House the switchgear of a crane's main hoist, on the side of its carriage.

- Contents: a mounting panel, 410 x 286 x 5, with devices up to 100 tall on it.
- Mounting: four M8 threads in two steel straps, at x = ±190, y = 0 and 125 from the box's middle. The same screws hold the panel.
- Cables: ten, of 7 to 14 mm, through M20 glands with 26 mm lock nuts. The hoist motor's two cables leave on the right, the other eight on the left.
- A radio aerial with an M20 stud must sit outside the box, on the right.
- Earth: the switchgear runs on 460 V, so the shell needs an M6 weld stud, 10 long, for its earth strap. It stands inside on the left wall, 135 below the box's middle and 28 from the back.
- Front: a separate lipped door, with two hinges below, at x = ±90, and a latch above, at x = 0. Each is held by two 4.8 tapping screws, 28 apart, 46 behind the rim.
- Space: 480 wide, 340 high, 150 deep.
- Dry hall with some dust; 20 a year.

For 20 a year a folded sheet box needs no tooling. DC01, 2 mm thick, is laser cut with all its holes, folded into a tray, welded at the corners against dust, and painted.

The outside is 436 x 306 x 130. That leaves 11 beside the panel and 8 above and below it. Devices end 107 from the back, so 23 stays for wiring under the door.

The left wall's eight 20.5 holes stand in one row at 34 pitch. A 26 mm lock nut is 30 over its corners, so neighbours clear each other by 4. The row fills most of the 306 height and sets it as much as the panel does. All cable holes lie at mid-depth, behind the door's lip. The right wall has two for the motor and one for the aerial.

Four 9 mm holes in the back take the shared M8 screws. Hinge and latch screws cut their own threads in 3.8 holes.

The earth stud is a separate part, which the program doesn't draw. It is welded on before painting, and its thread and the steel round its foot are masked, so that the strap's lug meets bare metal. At 10 long, it leaves 1 for the panel to pass.

CAD program (CadQuery, mm):

```python
"""Hoist box."""

import cadquery as cq

SMALL_BOX = (436, 306, 130)
BOX_T = 2
CORNER_GAP = 0.1
HINGE_X, FITTING_SCREWS, FITTING_Z = (-90, 90), (-14, 14), -46  # from the box's rim
BOX_SCREW_X = 190
BOX_SCREW_Y = (0, 125)
GLANDS = {  # side, height
    "fast": (1, 119), "slow": (1, 85)
} | {name: (-1, 119 - 34 * k) for k, name in enumerate(("lower limit", "motor A", "brake", "upper limit", "motor B", "bars A", "bars B", "pendant"))}
BOARD_PLUGS = {"supply": (-45, -28), "relays": (10, 28), "aerial": (53, -24)}
GLAND_HOLE = 20.5


def channel(plane, bends, across, along, depth):
    """The floor and two opposite sides, bent along the edges that the selector bends takes."""
    bend = 2 * BOX_T
    length = along / 2 - bend - 0.5
    inside = (
        cq.Workplane(plane)
        .center(0, depth / 2 + BOX_T)
        .rect(across - 2 * BOX_T, depth)
        .extrude(length, both=True)
        .edges(bends)
        .fillet(BOX_T)
    )
    sides = (
        cq.Workplane(plane)
        .center(0, (bend + depth) / 2)
        .rarray(across - BOX_T, 1, 2, 1)
        .rect(BOX_T, depth - bend)
        .extrude(along / 2 - BOX_T - CORNER_GAP, both=True)
    )
    return (
        cq.Workplane(plane)
        .center(0, depth / 2)
        .rect(across, depth)
        .extrude(length, both=True)
        .edges(bends)
        .fillet(bend)
        .cut(inside)
        .union(sides)
    )


def tray(width, height, depth):
    """A folded sheet, open toward +z. Its sides meet at their inner edges, and the corners are welded shut."""
    return channel("XZ", "<Z and |Y", width, height, depth).union(
        channel("YZ", "<Z and |X", height, width, depth)
    )


def box_screws():
    return [(s * BOX_SCREW_X, y) for s in (-1, 1) for y in BOX_SCREW_Y]


def door_screws(depth, side):
    """Those of the latch on the top wall (1), or of the hinges on the bottom wall (-1), as (x, z)."""
    return [(middle + x, depth + FITTING_Z) for middle in ((0,) if side > 0 else HINGE_X) for x in FITTING_SCREWS]


BOARD_AT = (125, -70)
AERIAL_Y = BOARD_AT[1] + BOARD_PLUGS["aerial"][1]

width, height, depth = SMALL_BOX
part = tray(width, height, depth).cut(
    cq.Workplane("XY").pushPoints(box_screws()).circle(9 / 2).extrude(BOX_T + 1, both=True)
)
for side in (-1, 1):
    part = part.cut(
        cq.Workplane("XZ", origin=(0, side * height / 2, 0))
        .pushPoints(door_screws(depth, side))
        .circle(3.8 / 2)
        .extrude(BOX_T + 1, both=True)
    )
    glands = [(y, 0) for s, y in [*GLANDS.values(), (1, AERIAL_Y)] if s == side]
    part = part.cut(
        cq.Workplane("YZ", origin=(side * width / 2, 0, depth / 2))
        .pushPoints(glands)
        .circle(GLAND_HOLE / 2)
        .extrude(BOX_T + 1, both=True)
    )

result = part
```
